Before anyone opens a mains-powered controller, this label on its top must tell them to pull the cord, in a heading and five lines of 3 mm letters. It goes on a flat powder-coated panel that is wiped with alcohol in a cleanroom at up to 40 °C; measured from the panel's centre, vent slots begin 66 mm towards the connector end, where the reader stands, the side fold begins 112 mm to the right, and another label, which lies across the centre from the left, ends 3 mm to the right. The yearly need is 600.

Five lines at 6 mm pitch with a heading and margins need about 46 mm of height, so the label is 47 mm high and 87 mm wide. That fits right of the centre and leaves the vents open.

It is 0.1 mm polyester film with its own adhesive, which stands wiping with alcohol where paper would not. A steel-rule die cuts the outline. The corners are rounded to 1.5 mm, because a sharp corner is the first place a cloth lifts.

The part in CadQuery (millimetres):

```python
"""Warning label."""

import cadquery as cq

LABEL = (87, 47)
LABEL_R = 1.5
FILM = 0.1

result = (
    cq.Workplane("XY")
    .rect(*LABEL)
    .extrude(FILM)
    .edges("|Z")
    .fillet(LABEL_R)
)
```
